Two of these let a steel handle swing through 50 degrees on the ears of a power module, so 100,000 are needed a year. Measured outward from the handle arm's outer face, there is first a gap of 0.7 mm with a wave washer in it, then the ear, 1.0 mm thick. The ear's hole is 6.2 mm, countersunk at 90 degrees to 7.2 on the outside, and nothing may stand out beyond it because the module slides in a close bay.

Inward, the arm is 3 mm thick with a 4.6 mm hole, countersunk at 90 degrees to 6.2 on its inner face. The pin goes in from outside, must stay fast in the arm and turn in the ear. If the module jams, one pin may take 450 N across its axis.

A headed pin suits this number: C10C steel, cold headed and zinc plated, soft enough to be riveted afterwards.

The shoulder is 6 mm in diameter and 1.7 long, exactly the gap plus the ear. It bears on the arm's outer face, so riveting cannot clamp the ear, and the arm's thickness does not affect the play. It has 0.2 mm of play in the straight part of the ear's hole. Its end flares to 7.1 mm and lies flush in the countersink, where the play is only 0.1 mm.

The tail is 4.5 mm in diameter. It is headed straight and about 3.4 mm long, so that it passes through the arm's hole. Riveting spreads it to 6.2 mm in the arm's inner countersink, flush again, and the pin then turns with the handle.

The flare meets the countersink before the shoulder meets the ear's straight land, so the load may act up to 1.7 mm outside the arm. At 450 N the tail sees 450 × 1.7 / 8.9 = 86 MPa in bending and 450 / 15.9 = 28 MPa in shear, which is little for this steel.

CAD program (CadQuery, mm):

```python
"""Shoulder pin, drawn as riveted. Before that its tail is straight, 4.5 mm in diameter and about 3.4 mm long."""

import cadquery as cq

SHEET = 1.0
LEVER_T = 3
PIN_D = 6
PIN_HEAD = 7.2
PIN_TAIL = 4.5
TAIL_SINK = 6.2
WAVE_GAP = 0.7
SHOULDER = WAVE_GAP + SHEET
PIN_FLARE = (PIN_HEAD - PIN_D) / 2 - 0.05

pin = (
    cq.Workplane("XZ")
    .moveTo(0, -LEVER_T)
    .lineTo(TAIL_SINK / 2, -LEVER_T)
    .lineTo(PIN_TAIL / 2, -LEVER_T + (TAIL_SINK - PIN_TAIL) / 2)
    .lineTo(PIN_TAIL / 2, 0)
    .lineTo(PIN_D / 2, 0)
    .lineTo(PIN_D / 2, SHOULDER - PIN_FLARE)
    .lineTo(PIN_D / 2 + PIN_FLARE, SHOULDER)
    .lineTo(0, SHOULDER)
    .close()
    .revolve(360, (0, 0, 0), (0, 1, 0))
)

result = pin
```
